Timing pulley for the wrist of a SCARA robot. It turns the rotary nut of a ball spline, which turns the tool.

Datum: the nut's upper end face, z 0, on the axis of the 20 mm spline shaft, which slides up and down through it. The nut's end is a boss 44 mm across and 14 mm tall, standing on a fixed housing 56 mm across. It has six M3 threads on a 34 mm circle. Another pulley turns above, at z 6.5.

The drive comes from an 18-tooth pinion 139.6 mm away, by a 15 mm wide antistatic belt with 3 mm pitch and round teeth. The belt's middle is at z −4.5, and the pinion's flanges guide it. We need a reduction of 10 to 3. The tool turns at up to 2,600 degrees/s, with a peak torque of 6.4 N m. 300 a year.

The belt runs beside the nut's boss, not above it, so the pulley is a cup turned upside down over the boss. The ratio gives 60 teeth. I turn it from toothed 6061 bar, which saves cutting teeth one by one, and leave it bare: anodising would insulate it from the antistatic belt.

The toothed rim is 56.5 mm across and 17 mm high, 1 mm more than the belt on each side. It reaches down to z −13 and clears the fixed housing by 1 mm. Between tooth root and the 44 mm seat about 5 mm of metal remain. The seat centres the pulley on the boss.

The web on top is 4 mm thick with a 23 mm hole for the shaft. The next pulley turns only 2.5 mm above it, so the six screws are countersunk. Peak torque asks 6.4 / 0.017 / 6 = 63 N of each, which friction holds. The rim needs no flanges.

The model, in CadQuery:

```python
"""Spline pulley."""

import math
import cadquery as cq

LEAD_IN = 0.5
CLEAR = 3.4
SUNK = 6.72  # ISO 10642: head
PITCH, CORD, DEPTH, TIP = 3, 0.38, 1.14, 0.85
BELT = 15  # bears 300 N; the roll's peak asks 223
FLANK, BELT_ROOM = 12, 1  # the tooth's curved flanks are drawn straight
NUT_TEETH = 60
QUILL_D = 20
NUT_BOSS = 44
NUT_SCREWS_D, NUT_SCREWS = 34, 6
NUT_PULLEY_WEB = 4

tip_r = round(PITCH * NUT_TEETH / (2 * math.pi) - CORD, 2)
bore = QUILL_D + 3
height = BELT + 2 * BELT_ROOM


def tooth():
    """A belt's tooth, pointing to -x from its land and run on over it."""
    lean = math.radians(FLANK)
    over = 0.1
    x, y = TIP * (1 - math.sin(lean)) - DEPTH, TIP * math.cos(lean)
    half = y + (over - x) * math.tan(lean)
    return (
        cq.Workplane("XY", origin=(0, 0, NUT_PULLEY_WEB - height))
        .moveTo(x, y)
        .threePointArc((-DEPTH, 0), (x, -y))
        .lineTo(over, -half)
        .lineTo(over, half)
        .close()
        .extrude(height)
        .val()
    )


# A pulley that caps the nut's boss; z from the nut's end face.
pulley = (
    cq.Workplane("XY")
    .circle(tip_r)
    .circle(bore / 2)
    .extrude(NUT_PULLEY_WEB)
    .faces("<Z")
    .workplane(origin=(0, 0, 0))
    .circle(tip_r)
    .circle(NUT_BOSS / 2)
    .extrude(height - NUT_PULLEY_WEB)
)
pulley = pulley.faces(">Z").edges().chamfer(0.3)
pulley = pulley.faces("<Z").edges(cq.selectors.RadiusNthSelector(-1)).chamfer(0.3)
pulley = pulley.faces("<Z").edges(cq.selectors.RadiusNthSelector(0)).chamfer(LEAD_IN)

pulley = (
    pulley.faces(">Z")
    .workplane(origin=(0, 0, 0))
    .polarArray(NUT_SCREWS_D / 2, 0, 360, NUT_SCREWS)
    .cskHole(CLEAR, SUNK, 90)
)

# The grooves of a timing pulley.
form = tooth()
grooves = (
    cq.Workplane("XY")
    .polarArray(tip_r, 0, 360, NUT_TEETH)
    .eachpoint(lambda loc: form.moved(loc))
)

result = pulley.cut(grooves)
```
